A lifting boom telescopes: a rectangular inner tube slides in an outer one. This part fills the gap at the outer tube's mouth and carries the inner tube, one on each of the four walls.

- Outer tube: 276 × 326 mm inside, wall 12 mm. Inner tube: 200 × 250 mm outside, with corner radii of 32 mm. The nominal gap is 38 mm all round, and it varies with the rolled tubes.
- Each wall has three 9 mm holes 60 mm behind the mouth, at −60, 0 and +60 mm from the wall's middle.
- The lower one carries up to 62 kN.
- Sliding speed 150 mm/s over 1,600 mm of travel, in water and rock dust, with little care.
- It must come out through the mouth without dismantling the boom.
- 48 a year.

A slice of acetal bar runs on painted or rusty steel without grease and does not mind water, so the gap needs no lubrication. The pad is 100 mm long and 200 mm wide. The inner tube's flat is 136 mm wide between its corner radii, so 62 kN presses on 100 × 136 mm: 4.6 MPa, low for acetal.

It is 37.5 mm thick, which leaves 0.5 mm of play in the nominal gap. Since tubes vary, each pad is cut to the pair that it serves, and sawing makes that easy.

Three M8 threads match the holes in the wall. Screws come in from outside, so no head lies in the sliding face. A 35 mm screw passes the 12 mm wall and ends 14.5 mm short of that face, which leaves room for wear.

CAD program (CadQuery, mm):

```python
"""Thick pad."""

import cadquery as cq

PAD = (100, 200)
PAD_BOLTS = (-60, 0, 60)
PAD_PLAY = 0.5  # pads, pucks and strips are cut to the measured tubes, and drawn to the nominal ones
OUTER = (300, 350, 12)  # w, h, wall
INNER = (200, 250, 16)


def pad_t(outer, inner):
    outer_w, _, outer_wall = outer
    inner_w = inner[0]
    return (outer_w - inner_w) / 2 - outer_wall - PAD_PLAY


def wear_pad(t):
    return (
        cq.Workplane("XY")
        .rect(*PAD)
        .extrude(t)
        .faces(">Z")
        .workplane()
        .pushPoints([(0, v) for v in PAD_BOLTS])
        .hole(8)
    )


def make_thick_pad():
    return wear_pad(pad_t(OUTER, INNER))


result = make_thick_pad()
```
